A coil lifter's leg rides on a long steel slide. When the leg runs fully out, something on the slide's tail must meet a fixed block in the beam.

- Datum: the point midway between two M16 threads in the slide's upright face, 36 mm apart along the slide.
- The striking face must lie 35 mm from the datum towards the leg.
- The fixed block spans 16 to 42 mm above the datum. Its near side is 17 mm from the slide's face.
- Other steel begins 42 mm above the datum. A cable loop runs from 63 mm below it downwards.
- As the legs open, the other leg's steel passes the stop, 30 mm from the slide's face. It reaches up to 37 mm above the datum.
- Worst push: 11 kN, if one leg takes all of the drive's slipping force.
- The left and right slides are one piece turned round; one design must serve both.
- 50 a year.

The stop must reach past the near side of the fixed block and take 11 kN. A plain block of S355 does it, 70 long, 76 high and 27 thick. It is sawn from 70 x 30 flat bar and milled to 27. At 27 thick it overlaps the block by 10 mm sideways, and its top, 38 above the datum, overlaps it by 22 in height. That gives 11,000 / 220 = 50 MPa on the contact, far below yield. The top still clears the steel above by 4 mm, and the bottom clears the cable loop by 25. The outer face clears the other leg by 3 mm; left at the bar's full 30, it would rub.

Two M16 socket screws hold it. Their heads sink 17 mm, so they lie below the face, and 10 mm of steel stays under them. The block is symmetrical about both screws, so it fits either slide and can't be mounted upside down.

The part in FreeCAD (millimetres):

```python
"""Tail stop. Lies on the face that meets the slide; the origin is the datum, x runs along the slide and y points up in use."""

import FreeCAD as App
import Part
from FreeCAD import Vector

STOP_SINK = 17
TAIL_STOP_L = 70
TAIL_STOP_H = 76
TAIL_STOP_T = 27
TAIL_STOP_PITCH = 36
CLEAR = {4: 4.5, 5: 5.5, 6: 6.6, 8: 9, 10: 11, 12: 13.5, 16: 17.5, 20: 22}
SINK = {8: 15, 10: 18, 12: 20, 16: 25, 20: 33}  # counterbores for ISO 4762 heads


def hole(p, d, depth):
    return Part.makeCylinder(d / 2, depth, p, Vector(0, 0, -1))


def sunk(p, d, sink, depth):
    return hole(p, SINK[d], sink).fuse(hole(p, CLEAR[d], depth))


stop = Part.makeBox(
    TAIL_STOP_L, TAIL_STOP_H, TAIL_STOP_T, Vector(-TAIL_STOP_L / 2, -TAIL_STOP_H / 2, 0)
)
for x in (-TAIL_STOP_PITCH / 2, TAIL_STOP_PITCH / 2):
    stop = stop.cut(sunk(Vector(x, 0, TAIL_STOP_T), 16, STOP_SINK, TAIL_STOP_T))

result = stop.removeSplitter()
Part.show(result)
```
